The upper link of a desk's folding stay swings through 94 degrees on a fixed pivot, and must still turn freely after years of daily use. The link is 3.04 mm thick with a 5.5 mm hole. The pivot is fixed in a brass plate 1.9 mm thick with a 4.1 mm hole; behind the plate there are 7.1 mm of room. The link pulls with up to about 300 N, square to the pivot's axis. Two go into each desk, so 600 are needed a year, and the visible end should be neat.

A plain rivet would clamp the link as it is set. A shoulder prevents that: the 4 mm shank is set tight in the plate, while the link turns on a separate 5.25 mm journal. This journal is 3.44 mm long, which leaves the link 0.2 mm of play on each face however hard the rivet is closed.

The shank is the weak section. In shear, 300 N over 12.6 mm² is 24 MPa. The pull acts 1.7 mm from the plate and adds about 80 MPa of bending, which brass stands.

A turned head, 9 mm across and 1.5 mm high, keeps the link on and is the end that shows. Behind the plate the shank is formed into a head 6 mm across and 1.8 mm high, well within the room there. The rivet is turned from brass bar, of a grade ductile enough to be set cold.

The part in CadQuery (millimetres):

```python
"""Top rivet."""

import cadquery as cq

ARM_T = 3.04
RIVET_HEAD, SET_HEAD = (9, 1.5), (6, 1.8)        # shoulder rivets: diameter and height of the turned and the set head
RIVET_D = 4
JOURNAL_D = 5.25
PLAY = 0.2
PLATE_T = 1.9
JOURNAL_L = ARM_T + 2 * PLAY

result = (
    cq.Workplane("XY")
    .circle(JOURNAL_D / 2).extrude(JOURNAL_L)
    .union(cq.Workplane("XY").circle(RIVET_D / 2).extrude(-PLATE_T))
    .union(cq.Workplane("XY", origin=(0, 0, JOURNAL_L)).circle(RIVET_HEAD[0] / 2).extrude(RIVET_HEAD[1]))
    .union(cq.Workplane("XY", origin=(0, 0, -PLATE_T)).circle(SET_HEAD[0] / 2).extrude(-SET_HEAD[1]))
)
```
